In a small pneumatic gripper, this piece carries the piston's force to the pin that drives two pairs of links. All positions are from the floor of the piston's seat.

- Piston: a seat 8 mm across and 3 deep, with an M5 thread running 7.4 mm back from its floor. The rod must be centred by the seat and be removable.
- Pin: 3.97 mm, crosswise, 33.5 mm ahead of the floor. It turns slightly in the rod.
- Links: the nearest pair stands 3.9 mm apart, one on each side of the middle. Their round ends have a 4 mm radius about the pin.
- Between piston and pin the rod runs in an 8 mm bronze bush and a lip seal. It goes in through the seal, piston end first. With the rod right back, the seal's wiper ends 28.6 mm ahead of the floor.
- Stroke 15.5 mm; push 295 N, pull 265 N; a million strokes.
- 800 a year.

The running length decides the material: C45, turned, hard chromed and then ground to 7.96 mm over the chrome, so that bush and lip meet a smooth, hard surface. The same ground diameter enters the piston's seat and centres it.

An M5 stud, 7.4 mm long, takes the pull. Its 3.8 mm undercut has 11 mm² of section, so 265 N gives about 23 MPa besides the tightening. The push goes through the shoulder. The stud is tightened to 2 N m with medium threadlocker, which keeps the piston from working loose, seals the thread where it runs through the piston, and still lets the rod be unscrewed. The shoulder's edge is bevelled 1 mm long by 0.5 deep, to spread the seal's lips as the rod goes in.

At the other end two flats leave a tongue 3.6 mm thick, with 0.15 to spare beside each link. The flats start 4.3 mm behind the pin, so the 4 mm link ends clear the round, and 29.2 mm ahead of the floor, so they stay 0.6 clear of the seal's wiper with the rod right back. They also take a spanner while the piston is screwed on. The pin hole is 4 mm, with a lead-in on both sides.

The model, in build123d:

```python
"""Rod. Its shoulder lies on z = 0; its tongue takes the drive pin, along y."""

import math
from build123d import *

RUN = 0.04
LEAD, SMALL_LEAD = 0.5, 0.3  # lead-in chamfers
RELIEF = {5: (3.8, 1.6), 6: (4.6, 2)}  # thread undercuts: diameter and width
BORE_L = 35
PISTON_T = 8.7
STOP_H = 0.5
ROD_SEAT_DEPTH = 3
HUB_H = 1.2
ROD_D, ROD_THREAD, ROD_NOSE, NOSE_BEVEL = 8, 5, 4, 1
TONGUE_W, TONGUE_BACK = 3.6, 4.3  # the rod's end, between the links; a spanner holds it here
TAIL_X, PIN_D = 65, 4
LINK_L = 16
TAIL_LIFT = 0.16  # as drawn, the link's far eye stands this much below dead centre
OVER_CENTRE = 0.5  # 1.6 degrees past dead centre: the jaws stay locked without air
TAIL_Z = LINK_L - TAIL_LIFT
DRIVE_X, LOCKED_X = TAIL_X - math.sqrt(LINK_L ** 2 - TAIL_Z ** 2), TAIL_X + OVER_CENTRE  # the drive pin, as drawn and at its stop
SQUEEZE = LOCKED_X - DRIVE_X
PISTON_X = BORE_L - SQUEEZE - STOP_H - PISTON_T
SHOULDER_Z = PISTON_T + STOP_H - ROD_SEAT_DEPTH  # the rod's shoulder, from the piston's rear face
ROD_L, ROD_STUD = DRIVE_X - PISTON_X - SHOULDER_Z, SHOULDER_Z + HUB_H  # from the shoulder to the eye, and to the stud's end
UP, DOWN = (Align.CENTER, Align.CENTER, Align.MIN), (Align.CENTER, Align.CENTER, Align.MAX)
TO_Y = Rot(-90, 0, 0)
FROM_Y = Rot(90, 0, 0)


def sunk(d, depth):
    Cylinder(d / 2, depth, align=DOWN, mode=Mode.SUBTRACT)


def lead_in(d, size=LEAD):
    Cone(d / 2 - size, d / 2 + size, 2 * size, align=DOWN, mode=Mode.SUBTRACT)


def stud(d, length):
    """A threaded stud with its undercut, down z from the current locations."""
    relief_d, relief_w = RELIEF[d]
    Cylinder(relief_d / 2, relief_w, align=DOWN)
    with Locations((0, 0, -relief_w)):
        Cylinder(d / 2, length - relief_w - LEAD, align=DOWN)
    with Locations((0, 0, -length)):
        Cone(d / 2 - LEAD, d / 2, LEAD, align=UP)


with BuildPart() as part:
    Cylinder((ROD_D - RUN) / 2, ROD_L + ROD_NOSE, align=UP)
    chamfer(part.edges().sort_by(Axis.Z)[-1], NOSE_BEVEL)
    chamfer(part.edges().sort_by(Axis.Z)[0], 2 * LEAD, LEAD, reference=part.faces().filter_by(GeomType.CYLINDER)[0])  # past the seal's lips
    stud(ROD_THREAD, ROD_STUD)
    with Locations(*[(0, y * (TONGUE_W + ROD_D) / 2, ROD_L - TONGUE_BACK) for y in (-1, 1)]):
        Box(ROD_D, ROD_D, TONGUE_BACK + ROD_NOSE, align=UP, mode=Mode.SUBTRACT)
    with Locations(Pos(0, TONGUE_W / 2, ROD_L) * TO_Y, Pos(0, -TONGUE_W / 2, ROD_L) * FROM_Y):
        sunk(PIN_D, TONGUE_W)
        lead_in(PIN_D, SMALL_LEAD)

result = part.part
```
